This part carries the headstock of a small rotary axis on a router bed, in dry wood dust; 2,000 are needed a year. Measure x along the spindle and y toward the motor from one corner: the bearing housing stands on x 30 to 80, y 12.5 to 61.5, with M5 threads in its sole at x 38 and 72, y 23 and 51, and 4 mm dowels at the same x on y 37, and its axis, 35 mm above its sole, must run 45 mm above the bed. The motor bracket's foot, 6.5 x 52 mm, is centred on x 26.75, y 100.3, has three M3 threads 19 mm apart, must slide 4 mm each way along y to tension a belt, and needs its sole 9 mm above the bed. M6 bed bolts come at x 11.3 and 63.3, near y 6 and y 71, and one at the x 0 edge at y 95.7; the chuck's jaws sweep 3.5 mm above the bed beyond x 98.

The heights settle the thickness: 45 less 35 leaves 10 mm under the housing, and the bracket's 9 mm calls for a groove 1 mm deep. I mill the part from 6061 plate, 80 x 130 x 10. It ends at x 80, well clear of the jaws.

The groove is 6.6 mm wide, 0.1 more than the bracket, so the bracket stays square while it slides. Three slots below it let the M3 screws travel 4 mm each way. They are stepped 4 mm deep, which keeps the heads off the bed.

Four counterbores 5.5 mm deep sink the M5 heads, which are 5 mm high. The dowel holes are 4.02 mm, a sliding fit, so the housing lifts off again. The bed slots are 7 mm wide for M6, and 8.5 at the side edge. Those at the y 0 and x 0 edges are open, so the plate can slide under bolts already started at one of these edges.

The model, in build123d:

```python
"""Base."""

import math
from build123d import *

SPINDLE_Y, CENTRE_H, MOTOR_H = 37, 45, 43.5
HOUSING_X = 30
MOTOR_X = 30
EDGE = 0.3
CLEARANCE = {3: 3.4, 4: 4.5, 5: 5.5}
FOOT_SCREW = 5
FOOT_CBORE, FOOT_CBORE_DEEP = 10, 5.5
DOWEL_FREE = 4.02
BASE_W, BASE_L, BASE_T, BASE_R, MOUTH_R = 80, 130, 10, 5, 0.6
BOLT_SLOT = 7  # for M6 bed bolts
BOLT_ROWS, OPEN_SLOT_IN = (11.3, 63.3), 8  # the open slots end round a centre this far in
SHUT_SLOT_Y, SHUT_SLOT_L = 71, 15
SIDE_SLOT_Y, SIDE_SLOT_W = 95.7, 8.5
GROOVE_DEEP, GROOVE_PLAY, GROOVE_END, GROOVE_R = 1, 0.1, 68, 2.2
TENSION_TRAVEL = 4  # each way: slid in, the belt passes over the small pulley's flange
BRACKET_SCREW = 3
BRACKET_SCREWS = (-19, 0, 19)
BRACKET_CBORE = 7.5
BRACKET_CBORE_DEEP = 4
HOUSING_SCREWS = [(u, z) for u in (-14, 14) for z in (8, 42)]  # across, along
HOUSING_DOWELS = [(0, 8), (0, 42)]
BELT_PITCH = 3
BELT_TEETH = 85
PULLEY_TEETH, PINION_TEETH = 64, 16
BRACKET_T = 6.5


def polar(radius, angle):
    return radius * math.cos(math.radians(angle)), radius * math.sin(math.radians(angle))


def pitch_radius(teeth):
    return teeth * BELT_PITCH / (2 * math.pi)


def belt_centres():
    """The distance between the pulleys at which the belt is taut."""
    big, small, centres = pitch_radius(PULLEY_TEETH), pitch_radius(PINION_TEETH), BELT_TEETH * BELT_PITCH / 4
    for _ in range(20):
        lean = math.asin((big - small) / centres)
        centres = (BELT_TEETH * BELT_PITCH - big * (math.pi + 2 * lean) - small * (math.pi - 2 * lean)) / (2 * math.cos(lean))
    return centres


CENTRES = belt_centres()
BELT_SLOPE = math.degrees(math.asin((MOTOR_H - CENTRE_H) / CENTRES))
MOTOR_Y = SPINDLE_Y + polar(CENTRES, BELT_SLOPE)[0]
BRACKET_X = MOTOR_X - BRACKET_T / 2


def below(x, y, z=0):
    """On an underside, looking down."""
    return Location((x, y, z), (180, 0, 0))


def base_outline():
    with BuildSketch() as plan:
        RectangleRounded(BASE_W, BASE_L, BASE_R, align=Align.MIN)
        with Locations(*[(x, 0) for x in BOLT_ROWS]):
            SlotCenterToCenter(2 * OPEN_SLOT_IN, BOLT_SLOT, rotation=90, mode=Mode.SUBTRACT)
        with Locations((0, SIDE_SLOT_Y)):
            SlotCenterToCenter(2 * OPEN_SLOT_IN, SIDE_SLOT_W, mode=Mode.SUBTRACT)
        with Locations(*[(x, SHUT_SLOT_Y) for x in BOLT_ROWS]):
            SlotOverall(SHUT_SLOT_L, BOLT_SLOT, rotation=90, mode=Mode.SUBTRACT)
        fillet(plan.vertices().group_by(Axis.Y)[0].sort_by(Axis.X)[1:-1] + plan.vertices().group_by(Axis.X)[0].sort_by(Axis.Y)[1:-1], MOUTH_R)
    return plan.sketch


BASE_SCREWS = [(HOUSING_X + z, SPINDLE_Y + u) for u, z in HOUSING_SCREWS]
BASE_DOWELS = [(HOUSING_X + z, SPINDLE_Y + u) for u, z in HOUSING_DOWELS]
TENSION_SLOTS = [(BRACKET_X, MOTOR_Y + u) for u in BRACKET_SCREWS]

with BuildPart() as base:
    extrude(base_outline(), amount=BASE_T)
    chamfer(base.edges().filter_by(Plane.XY), EDGE)
    with BuildSketch(Plane.XY.offset(BASE_T)):  # the groove that guides the motor bracket
        with Locations((BRACKET_X, GROOVE_END)):
            RectangleRounded(BRACKET_T + GROOVE_PLAY, BASE_L, GROOVE_R, align=(Align.CENTER, Align.MIN))
    extrude(amount=-GROOVE_DEEP, mode=Mode.SUBTRACT)
    for width, depth in ((CLEARANCE[BRACKET_SCREW], BASE_T), (BRACKET_CBORE, BRACKET_CBORE_DEEP)):
        with BuildSketch():  # slots to tension the belt
            with Locations(*TENSION_SLOTS):
                SlotCenterToCenter(2 * TENSION_TRAVEL, width, rotation=90)
        extrude(amount=depth, mode=Mode.SUBTRACT)
    with Locations(*[below(*at) for at in BASE_SCREWS]):
        CounterBoreHole(CLEARANCE[FOOT_SCREW] / 2, FOOT_CBORE / 2, FOOT_CBORE_DEEP)
    with Locations(*BASE_DOWELS):
        Hole(DOWEL_FREE / 2)

result = base.part
```
